The core of a ten-pole rotor is stacked from sheets, 100 to a 35 mm core, so 600,000 a year. Everything is measured from the shaft's axis.

The shaft's seat is 22.05 mm across, with a 6 mm wide key on +x that reaches 13.5 mm from the axis. Ten magnets sit round the core, each 10 mm wide with a flat back; they are 3.75 mm thick in the middle, and their outer faces lie at radius 20.25 under a thin sleeve. The magnets have to find their places without a fixture and mustn't slide round. Peak torque is 7.2 N m and top speed 5,000 rpm. Sheets are bonded to each other and to the shaft.

This is a stamping in 0.35 mm electrical steel, from strip coated with bonding varnish. Bore, keyway and magnet seats come in one stroke, so they stay true to each other.

The magnets' backs lie at 20.25 - 3.75 = 16.5 mm, so the outline has ten flats, 33 mm across. Between each two stands a nib, 0.6 mm high, 0.6 wide at its foot and about 1 at its top. The nibs leave 10.1 mm for a 10 mm magnet; they place it and help the adhesive carry the torque.

The bore is 22.1 mm, which lets the sheets slide on with 0.05 mm of play for the adhesive. The keyway is 6.03 wide and ends 13.8 mm from the axis, with 0.25 mm corner radii. It lies under the middle of a magnet, where the flux parts to both sides, so the thin 2.7 mm of iron there costs little. Peak torque puts 7,200/11 = 655 N on the key, shared by the whole stack.

The part in CadQuery (millimetres):

```python
"""Rotor lamination."""

import math
import cadquery as cq

POLES = 10
LAYER_T = 0.35
CORE_AF = 33
MAGNET_W = 10
CORE_SEAT_D = 22
CORE_BORE = 22.1
CORE_KEY = (6, 32, 3.5, 2.8)


def polar(radius, angle):
    return radius * math.cos(math.radians(angle)), radius * math.sin(math.radians(angle))


def turned(point, angle):
    """A corner (x, y), turned about the origin."""
    c, s = polar(1, angle)
    return (point[0] * c - point[1] * s, point[0] * s + point[1] * c)


NIB = [(CORE_AF / 2, MAGNET_W / 2 + 0.05), (CORE_AF / 2 + 0.6, MAGNET_W / 2 + 0.05)]
CORE_OUTLINE = [turned(p, 360 / POLES * k) for k in range(POLES) for p in [*((x, -y) for x, y in reversed(NIB)), *NIB]]


def keyed_bore(diameter, key, seat):
    """A bore with a keyway on +x."""
    keyway = (
        cq.Workplane("XY")
        .box(seat / 2 + key[3], key[0] + 0.03, LAYER_T, centered=(False, True, False))
        .edges("|Z and >X")
        .fillet(0.25)
    )
    return cq.Workplane("XY").circle(diameter / 2).extrude(LAYER_T).union(keyway)


lamination = (
    cq.Workplane("XY")
    .polyline(CORE_OUTLINE)
    .close()
    .extrude(LAYER_T)
    .cut(keyed_bore(CORE_BORE, CORE_KEY, CORE_SEAT_D))
)

result = lamination
```
